This part joins a servo motor to a long splined shaft inside a robot's forearm. Measured from the motor's flange, the motor shaft is 16 mm thick from a shoulder at 7 mm to its end at 40 mm, with a 5 mm key. The driven shaft has an outer involute spline of module 1 with 13 teeth, 15 mm across. Its end reaches to 41.8 mm and its collar stands at 65.8 mm, and it floats 0.8 mm each way. It is pulled out forwards when the wrist is changed, while the part stays on the motor. Both turn at up to 3,150 rpm and pass 7 N m when the brake closes. Round the part there is first a fixed 44 mm bore, then, from 17 to 67 mm, the 34 mm bore of a belt pulley that turns on its own at up to 3,020 rpm either way. Grease is there, oil is not. Quantity: 1,500 a year.

The motor side has to stay put and the shaft side has to slide, so the sleeve has a keyed bore at one end and a spline at the other. It is turned from C45 and broached.

It runs from the shoulder at 7 mm to 65 mm, which leaves the shaft's collar its 0.8 mm of float. The plain bore ends at 41 mm, just past the motor shaft. The last 24 mm are splined.

The keyway is broached through the whole length, since a blind one would need slotting. It costs the spline up to two of its 13 teeth. The 7 N m make only 1.1 kN at the pitch circle, so the rest carry it easily.

An M4 set screw, 18 mm from the flange, presses on the key and holds the sleeve on the motor. With 32 mm outside, 5.7 mm of wall remain over the keyway, and the sleeve clears the pulley's bore by 1 mm all round. A screw that stands out or works loose would catch the pulley, so it is 6 mm long, which ends flush, and goes in with thread lock.

CAD program (CadQuery, mm):

```python
"""Coupling."""

import math
import cadquery as cq

PLAY = 0.04  # of a pilot or shaft in its bore
KEY_W = 5
KEY_WAY = 2.3


def polar(r, angle):
    return r * math.cos(math.radians(angle)), r * math.sin(math.radians(angle))


ARM_BACK = -232
ARM_NOSE = 435
MOTOR_SET_Z = 18
SPLINE_L = 24
A6_SHAFT = (15, 0, -167, ARM_NOSE + 8)


def bored(d, z0, z1):
    """The play is in the bore: hubs slide over shafts that are sized for their bearings."""
    r = (d + PLAY) / 2
    return (r + 0.4, z0), (r, z0 + 0.4), (r, z1 - 0.4), (r + 0.4, z1)


COUPLING_END = A6_SHAFT[2] - ARM_BACK


def spline_corners(d):
    """The outline of the hole for a splined shaft."""
    teeth, involute, pressure = d - 2, lambda a: math.tan(a) - a, math.radians(20)
    base, flank = teeth / 2 * math.cos(pressure), []
    for h in (-0.1, 0.5, 1.2):
        r = teeth / 2 + h
        flank.append((r, math.degrees(math.pi / 2 / teeth + involute(pressure) - involute(math.acos(min(base / r, 1))))))
    flanks = [(r, -a) for r, a in flank] + flank[::-1]
    return [polar(r, 360 * k / teeth + a) for k in range(teeth) for r, a in flanks]


hub, bore, z0 = 32, 16, 7
spline_z = COUPLING_END - SPLINE_L
inside = (*bored(bore, z0, spline_z + 0.4)[:3], *bored(13, spline_z, COUPLING_END))

body = (
    cq.Workplane("XZ")
    .polyline([(hub / 2, z0), (hub / 2, COUPLING_END), *reversed(inside)])
    .close()
    .revolve(360, (0, 0, 0), (0, 1, 0))
)

keyway = cq.Workplane("XY", origin=(0, 0, z0)).box(
    bore / 2 + KEY_WAY, KEY_W, COUPLING_END - z0, centered=(False, True, False)
)

spline = (
    cq.Workplane("XY", origin=(0, 0, spline_z))
    .polyline(spline_corners(15))
    .close()
    .extrude(SPLINE_L)
)

set_screw_hole = (
    cq.Workplane("YZ", origin=(hub / 2, 0, MOTOR_SET_Z))
    .circle(4 / 2)
    .extrude(-(hub - bore) / 2)
)

result = body.cut(keyway).cut(spline).cut(set_screw_hole)
```
